This is the fixed half of a drone's open outrunner motor, which must hold 230 N, the thrust of its whole arm, and 5 N m; 1,600 are needed a year. From its mounting face, which sits in a 48 mm bore on four M4 screws on a 38 mm circle from 45°, a carrier 56 mm across with an O-ring ends at 2.9 mm, a stator with a 32 mm bore rests at 13.5 mm with coils from 10.5 mm up, and an 88 mm magnet ring turns from 10.5 mm up; two bearings, 12 × 24 × 6 mm, have their outer faces at 3 and 29.5 mm, and three 3.2 mm leads pass, each in a bonded silicone sleeve 4.1 mm across, at radius 20.3 mm at 72, 90 and 108°. Cooling air must enter from this side, rain that collects in the arm's post must drain out through the motors that hang upside down, and the air is at -20 to +40 °C.

Bearings, stator and pilot must share one axis, so the base is turned from 6061-T6 bar in two chuckings and the openings are milled afterwards.

A hub of 31.95 mm takes the stator, bonded, on a shoulder. The bearings sit in its ends with centres 20.5 mm apart, against shoulders of 21.5 mm bore. Between them the hub is hollowed to 28 mm, which leaves a 2 mm wall.

Thrust runs from the hub straight to the four screws. Their M4 threads are blind, because they lie inside the O-ring. The flange outside carries almost nothing, so it is dished to 2 mm, and that also opens 5.5 mm of air space under the coils. Four vents start at radius 28.5 mm, just clear of the carrier.

Three blind pockets between the screws save weight. One also drains the post: a gutter level with the bearing's face leads into it, and a 4.2 mm hole leads out.

CAD program (CadQuery, mm):

```python
"""Motor base. Its mounting face lies at z = 1, so heights here are 1 mm more than in the brief."""

import math
import cadquery as cq

SEAT_T = 4
SEAT_BORE = 48
SEAT_FLOOR_Z = 1
SEAT_PCD = 38
BASE_TAP_DEPTH = 6.25
BASE_DRILL_DEPTH = 7.3
MOTOR_D, BASE_TOP, BASE_CHAMFER, PILOT_Z, HUB_D, HUB_TOP, HUB_SHOULDER_D, HUB_BORE = 88, 10, 0.4, SEAT_FLOOR_Z, 31.95, 30.5, 34.5, 21.5
BEARING_OD = 24
BEARING_W = 6
BEARING_SEAT = 23.99
BASE_VENT_R, BASE_VENT_W, BASE_VENT_ARC = 35, 13, 54  # wholly outside the seat
BASE_DISH, BASE_DISH_Z, HUB_RECESS_D, HUB_RECESS = (48, 85), 6, 28, (12, 22.5)  # dished under the coils, and hollow between the bearings' shoulders
BASE_POCKET_R, BASE_POCKET_W, BASE_POCKET_ARC, BASE_POCKET_TOP, BASE_POCKET_ANGLES = 18.2, 8.4, 36, 8.5, (0, 180, 270)  # blind, between the screws
LEAD_R = 20.3
LEAD_HOLE = 4.2
LEAD_ANGLES = (72, 90, 108)
DRAIN_W, DRAIN_AT = 6.35, (20, 0)  # the post drains off the lower motor's bearing through one pocket; on the upper motor the stator's yoke roofs the hole
STATOR_Z = 14.5


def half_section(points):
    """The profile that a round piece is revolved from: points are (diameter, z)."""
    return cq.Workplane("XZ").polyline([(d / 2, z) for d, z in points]).close()


PILOT_D = SEAT_BORE - 0.08
BASE_UNDERSIDE = [(PILOT_D - 0.8, PILOT_Z), (PILOT_D, PILOT_Z + 0.4), (PILOT_D, SEAT_T), (MOTOR_D - 2, SEAT_T), (MOTOR_D, SEAT_T + 1), (MOTOR_D, BASE_TOP - BASE_CHAMFER)]
BASE_HUB = [(HUB_D - 1, HUB_TOP), (HUB_D, HUB_TOP - 0.5), (HUB_D, STATOR_Z), (HUB_SHOULDER_D, STATOR_Z), (HUB_SHOULDER_D, BASE_TOP), (MOTOR_D - 2 * BASE_CHAMFER, BASE_TOP)]
LOWER_SEAT = [(BEARING_OD + 1, PILOT_Z), (BEARING_SEAT, PILOT_Z + 0.5), (BEARING_SEAT, SEAT_T + BEARING_W), (HUB_BORE, SEAT_T + BEARING_W)]
UPPER_SEAT = [(BEARING_OD + 0.8, HUB_TOP), (BEARING_SEAT, HUB_TOP - 0.4), (BEARING_SEAT, HUB_TOP - BEARING_W), (HUB_BORE, HUB_TOP - BEARING_W)]


def circle_of(d, count=4, start=45):
    return [(d / 2 * math.cos(a), d / 2 * math.sin(a)) for k in range(count) for a in [math.radians(start + 360 * k / count)]]


SEAT_SCREWS = circle_of(SEAT_PCD)
LEAD_HOLES = [circle_of(2 * LEAD_R, 1, a)[0] for a in LEAD_ANGLES]


def vent(radius, width, arc, height):
    """A round-ended slot along an arc about the axis, centred on +x."""
    inner, outer = radius - width / 2, radius + width / 2
    c, s = math.cos(math.radians(arc / 2)), math.sin(math.radians(arc / 2))
    return (
        cq.Workplane("XY")
        .moveTo(outer * c, -outer * s)
        .threePointArc((outer, 0), (outer * c, outer * s))
        .tangentArcPoint((inner * c, inner * s), relative=False)
        .threePointArc((inner, 0), (inner * c, -inner * s))
        .tangentArcPoint((outer * c, -outer * s), relative=False)
        .close()
        .extrude(height)
    )


slot = vent(BASE_VENT_R, BASE_VENT_W, BASE_VENT_ARC, BASE_TOP)
pocket = vent(BASE_POCKET_R, BASE_POCKET_W, BASE_POCKET_ARC, BASE_POCKET_TOP)

base = half_section([*BASE_UNDERSIDE, *BASE_HUB[::-1], *UPPER_SEAT, *LOWER_SEAT[::-1]]).revolve(360, (0, 0, 0), (0, 1, 0))
base = base.cut(cq.Workplane("XY", origin=(0, 0, HUB_RECESS[0])).circle(HUB_RECESS_D / 2).extrude(HUB_RECESS[1] - HUB_RECESS[0]))
base = base.cut(cq.Workplane("XY", origin=(0, 0, BASE_DISH_Z)).circle(BASE_DISH[1] / 2).circle(BASE_DISH[0] / 2).extrude(BASE_TOP - BASE_DISH_Z))
for angle in BASE_POCKET_ANGLES:
    base = base.cut(pocket.rotate((0, 0, 0), (0, 0, 1), angle))
base = base.cut(cq.Workplane("XY").box(BASE_POCKET_R, DRAIN_W, SEAT_T, centered=(False, True, False)))  # gutter, level with the bearing's face
for angle in (0, 90, 180, 270):
    base = base.cut(slot.rotate((0, 0, 0), (0, 0, 1), angle))
base = base.cut(cq.Workplane("XY").pushPoints([*LEAD_HOLES, DRAIN_AT]).circle(LEAD_HOLE / 2).extrude(BASE_TOP))

underside = cq.Workplane(cq.Plane(origin=(0, 0, PILOT_Z), xDir=(1, 0, 0), normal=(0, 0, -1)))
base = base.copyWorkplane(underside).pushPoints(SEAT_SCREWS).cboreHole(3.3, 4, BASE_TAP_DEPTH, BASE_DRILL_DEPTH)  # M4

result = base
```
